This arm carries the tip wheel of a tracked flipper that lifts the nose of a stair-climbing vehicle, and 240 are needed a year for dry, gritty floors. From the pivot, its hub has a 43.7 mm spigot and a 100 mm flange with six M6 screws on an 80 mm circle, on the outer face; the tip wheel's axle has a 16 mm pin and a 44 mm flange against the inner face, stands 271 mm out and must slide 20 mm in and 8 mm out, and a tensioning bracket needs two M6 threads at 248 mm, 19 mm either side of the centre line. The track runs 54 mm inboard of the inner face, pulls the wheel toward the pivot with up to 1.6 kN and lifts with 890 N; its tread reaches 135 mm round the pivot and 77 mm round the tip wheel, and should touch the ground before the arm does.

Because the track runs beside the arm, its pull bends the plate sideways, and that sets the thickness. I choose 9.53 mm 6061-T6 plate. Its middle lies 58.8 mm from the track's, so 1.6 kN gives 94 N m. At the weakest section, through the slot and the two M6 threads, 54.5 mm of width remain, and the bending stress is 114 MPa. Between the hub's flange and the axle's, 199 mm of plate bend by about 2.4° at that pull, and the wheel leans with them; a 6.35 mm plate would bend more than three times as far, to about 8°. The brief sets no limit to this lean, so whether the track stays in line on the wheel must be tried at full pull.

The outline is cut by laser: 100 mm wide at the root, to match the hub's flange, and 76 mm at the end, 324 mm out. The end corners are rounded and, with the axle at 271 mm, stay within 62 mm of the wheel's centre, inside the 77 mm tread.

The 16.3 mm slot allows the full 28 mm of travel. The six hub screws are countersunk into the inner face, so nothing stands out toward the moving track. Those holes and the M6 threads are drilled after cutting.

The model, in build123d:

```python
"""Arm."""

import math
from build123d import *

FLIPPER_L = 271  # pivot to tip wheel
TIP_SLACK = 20
TAKE_UP = 8  # outward, for a run-in track: it takes up 1.4 % of the track's length
STOUT = 9.53
CLEAR = {3: 3.4, 4: 4.5, 5: 5.5, 6: 6.6, 8: 9, 10: 11}  # clearance holes
ARM_ROOT = 100
ARM_TIP_W = 76
ARM_L = 324
ARM_SPIGOT = 44
ARM_PCD = 80
ARM_SINK = 2.24 * 6
TIP_PIN = 16
TIP_SLOT, TIP_TRAVEL = FLIPPER_L + (TAKE_UP - TIP_SLACK) / 2, TIP_SLACK + TAKE_UP  # middle and length of the slots
TIP_SCREWS = [(248, -19), (248, 19)]
FLIP = Rot(180, 0, 0)


def circle_of(pcd, count, start=0):
    """Points of a bolt circle."""
    return [(pcd / 2 * math.cos(a), pcd / 2 * math.sin(a)) for a in (math.radians(start + 360 * k / count) for k in range(count))]


ARM_SCREWS = circle_of(ARM_PCD, 6, 30)

with BuildPart() as arm:
    with BuildSketch() as outline:
        lean = math.asin((ARM_ROOT - ARM_TIP_W) / 2 / ARM_L)
        root = (ARM_ROOT / 2 * math.sin(lean), ARM_ROOT / 2 * math.cos(lean))
        with BuildLine():
            ThreePointArc(root, (-ARM_ROOT / 2, 0), (root[0], -root[1]))
            Polyline((root[0], -root[1]), (ARM_L, -ARM_TIP_W / 2), (ARM_L, ARM_TIP_W / 2), root)
        make_face()
        fillet(outline.vertices().group_by(Axis.X)[-1], 10)
        Circle(ARM_SPIGOT / 2, mode=Mode.SUBTRACT)
        with Locations((TIP_SLOT, 0)):
            SlotCenterToCenter(TIP_TRAVEL, TIP_PIN + 0.3, mode=Mode.SUBTRACT)
        with Locations(*TIP_SCREWS):
            Circle(6 / 2, mode=Mode.SUBTRACT)
    extrude(amount=STOUT)
    with Locations(*[Pos(x, y) * FLIP for x, y in ARM_SCREWS]):
        CounterSinkHole(CLEAR[6] / 2, ARM_SINK / 2, counter_sink_angle=90)

result = arm.part
```
